A parachute door in an aircraft's belly is thrown open by two springs. Each spring needs an anchor on the door, and the same pieces should steer the packed parachute as it slides out between them.

- The door is soft foam, about 28 mm thick here. A rib of it, 13 mm wide between two hollows, is free for the anchor.
- The spring ends in a hook of 2 mm wire that lies crosswise, 10.6 mm above the door's inner face. It pushes toward the door with about 10 N. Its cut end points inboard and stops 1 mm short of the bag.
- The parachute bag slides past on the inboard side and the spring's leg runs on the outboard side, with 7.5 mm between them.
- The bag must not catch on it.
- Two per aircraft, 2,000 a year.

Foam cannot hold a wire hook, so the load has to be spread. A 3 mm plywood plate, laser cut, stands on edge in the foam rib and leaves over 2 mm free on each side.

Its foot is 46 mm long and sunk 14 mm deep. That gives nearly 2 x 46 x 14 = 1,290 mm² of glued face for a 10 N load, and leaves about 14 mm of foam under it.

From shoulders 12 mm above its foot the plate narrows from 46 to 10 mm over a height of 18 mm. The slopes and the 4 mm corner radii are there to let the bag slide past. The door's face climbs 3.6 mm aft over the plate's length, so with shoulders at 14 mm, the depth of the foot, the front end would stand 1.8 mm square out of the foam. At 12 mm both slopes start below the door's face, the front one by 0.2 mm and the rear one by 3.8 mm.

The hook's hole is 2.3 mm for the 2 mm wire, so the hook can turn as the door swings. It lies 24.6 mm above the foot, with 4.3 mm of wood over it.

At its present length the hook's cut end comes 1.3 mm out of the plate on the bag's side, and the bag can catch on it. The spring's designer is asked to make the hook 1.5 mm shorter at this end, so that it stops 0.2 mm inside the wood and still has 2.8 mm of the plate to bear on.

The part in FreeCAD (millimetres):

```python
"""Door horn."""

import FreeCAD as App
import Part
from FreeCAD import Vector

PLY = 3
DOOR_FRONT = 742
DOOR_REAR = 935
DOOR_TOP = (-28, -13)
DOOR_SPRING_WIRE = 2
DOOR_SPRING_R = 15
DOOR_SPRING_S = 812
DOOR_SPRING_Z = 3
DOOR_HORN, DOOR_HORN_SUNK = (46, 30), 14
DOOR_HORN_SHOULDER = 12  # above the foot: under the door's face even at the front end, where that is lowest


def door_top(s):
    return DOOR_TOP[0] + (DOOR_TOP[1] - DOOR_TOP[0]) * (s - DOOR_FRONT) / (DOOR_REAR - DOOR_FRONT)


def horn_foot():
    return door_top(DOOR_SPRING_S) - DOOR_HORN_SUNK


def make_door_horn():
    """Stands in the door, takes a spring's hook and guides the bag; y is the height above its foot."""
    high, half = DOOR_HORN[1], DOOR_HORN[0] / 2
    corners = [(-half, 0), (half, 0), (half, DOOR_HORN_SHOULDER), (5, high), (-5, high), (-half, DOOR_HORN_SHOULDER)]
    points = [Vector(x, y, 0) for x, y in corners]
    piece = Part.Face(Part.makePolygon(points + points[:1])).extrude(Vector(0, 0, PLY))
    top_corners = [
        e for e in piece.Edges
        if abs(e.CenterOfMass.z - PLY / 2) < 0.01 and abs(e.CenterOfMass.y - high) < 0.01
    ]
    piece = piece.makeFillet(4, top_corners)
    hole = Part.makeCylinder(
        DOOR_SPRING_WIRE / 2 + 0.15,
        PLY + 2,
        Vector(0, DOOR_SPRING_Z - DOOR_SPRING_R - horn_foot(), -1),
    )
    return piece.cut(hole)


result = make_door_horn()
Part.show(result)
```
